Background: the stator core of a small brushless motor is a 7 mm stack of thin plates. All but the first are this part.

Requirements, from the motor's axis:
- Rotor: 10.4 mm across, six poles, about 0.5 T in the air gap, up to 8,700 rpm (435 Hz).
- Housing: 22.8 mm bore; the stack slides in and is bonded.
- Nine coils, wound on the stack by a needle that enters from the bore. Slots are lined with 0.2 mm film. Coils lie between radii 6.4 and 9.0 mm.
- End plates: three 0.96 mm dowels on a 20.2 mm circle, 120° apart, each behind a coil. Their radius may vary by 0.1 mm; they must still centre and clock the plate.
- The plates must hold together until wound and bonded.
- A tool must find the stack's angle from its rim.
- 2,600,000 a year.

At 435 Hz, 0.5 mm M400-50A is a fair compromise: 0.35 mm sheet would lose less, but the stack would need twenty plates instead of fourteen. The volume calls for a progressive die.

The 11 mm bore leaves a 0.3 mm air gap, and the 22.75 mm rim leaves 0.05 mm on the diameter, 0.025 mm a side, for the bond. One tooth pitch at the bore is 3.84 mm, so a 1.2 mm tooth carries about 0.5 x 3.84 / 1.2 = 1.6 T. A wider tooth would take room from the copper. The slot mouths are 1.3 mm, for the needle.

Three radial slots of 1.0 x 1.2 mm take the dowels. Their flanks centre and clock the end plate, and their length leaves each dowel 0.12 mm either way.

Three half-sheared pegs, 0.25 mm high, grip the pits of the next plate. Three round grooves in the rim serve the clocking tool. Slots, pegs and grooves all lie behind teeth, where the yoke is deepest.

The model, in build123d:

```python
"""Lamination."""

import math
from build123d import *

SHEET = 0.7
CAN_D = 24.2
CAN_BORE = CAN_D - 2 * SHEET
TEETH = 9
LAMINATION_T = 0.5
STATOR_D, STATOR_BORE = CAN_BORE - 0.05, 11.0  # it slides in and is bonded, so the can keeps its size
TOOTH_W, SHOE_AT, YOKE_AT, SLOT_MOUTH, SLOT_CORNER = 1.2, 6.2, 9.2, 1.3, 0.25
LOCK_D, LOCK_HOLE, LOCK_H, LOCK_CIRCLE, LOCKS, LOCK_START = 0.82, 0.8, 0.25, 20.2, 3, 20
GROOVE_D, GROOVES, GROOVE_START = 1.0, 3, 100
DOWELS, DOWEL_START = 3, 60  # the insulators' dowels stand on the interlocks' circle
DOWEL_SLOT_W, DOWEL_SLOT_L = 1.0, 1.2  # three radial slots centre and clock an insulator, and leave it free to shrink more or less
TOOTH_PITCH = 360 / TEETH
ON_BASE = (Align.CENTER, Align.CENTER, Align.MIN)


def turned(x, y, angle):
    c, s = math.cos(math.radians(angle)), math.sin(math.radians(angle))
    return x * c - y * s, x * s + y * c


def outline(corners, plane=Plane.XY):
    """A sketch through corners (x, y), rounded where they are (x, y, radius)."""
    points = [corner[:2] for corner in corners]
    clockwise = sum(a[0] * b[1] - a[1] * b[0] for a, b in zip(points, points[1:] + points[:1])) < 0
    with BuildSketch() as sketch:
        Polygon(*(points[::-1] if clockwise else points), align=None)
        for x, y, *radius in corners:
            if radius:
                fillet(sketch.vertices().sort_by_distance((x, y, 0))[0], radius[0])
    return plane * sketch.sketch


def beside_slot(x, off=0.0):
    """The point at x along a tooth that lies off short of the slot's centre line."""
    half = math.radians(TOOTH_PITCH / 2)
    return x, x * math.tan(half) - off / math.cos(half)


def both_sides(half):
    """Corners given along one tooth, and their mirror image on the next, for the slot that lies on the x axis."""
    side = [(*turned(x, y, -TOOTH_PITCH / 2), *radius) for x, y, *radius in half]
    return side + [(x, -y, *radius) for x, y, *radius in reversed(side) if abs(y) > 1e-6]


def slot_corners(lining=0.0, corner=SLOT_CORNER):
    """A winding slot with its mouth, lined by that much."""
    shoe, flank, yoke = SHOE_AT + lining, TOOTH_W / 2 + lining, YOKE_AT - lining
    radius = (corner,) if corner else ()
    return both_sides([beside_slot(STATOR_BORE / 2 - 1, SLOT_MOUTH / 2), beside_slot(shoe, SLOT_MOUTH / 2), (shoe, flank, *radius), (yoke, flank, *radius), (*beside_slot(yoke), *radius)])


def lamination_sketch():
    with BuildSketch() as sketch:
        Circle(STATOR_D / 2)
        Circle(STATOR_BORE / 2, mode=Mode.SUBTRACT)
        with PolarLocations(0, TEETH):
            add(outline(slot_corners()), mode=Mode.SUBTRACT)
        with PolarLocations(STATOR_D / 2, GROOVES, GROOVE_START):
            Circle(GROOVE_D / 2, mode=Mode.SUBTRACT)
        with PolarLocations(LOCK_CIRCLE / 2, DOWELS, DOWEL_START):
            SlotOverall(DOWEL_SLOT_L, DOWEL_SLOT_W, mode=Mode.SUBTRACT)
    return sketch.sketch


with BuildPart() as lamination:
    extrude(lamination_sketch(), LAMINATION_T)
    # Half-sheared pegs grip in the pits of the lamination in front.
    with Locations((0, 0, -LOCK_H)), PolarLocations(LOCK_CIRCLE / 2, LOCKS, LOCK_START):
        Cylinder(LOCK_D / 2, LOCK_H, align=ON_BASE)
    with Locations((0, 0, LAMINATION_T)), PolarLocations(LOCK_CIRCLE / 2, LOCKS, LOCK_START):
        Hole(LOCK_HOLE / 2, LOCK_H)

result = lamination.part
```
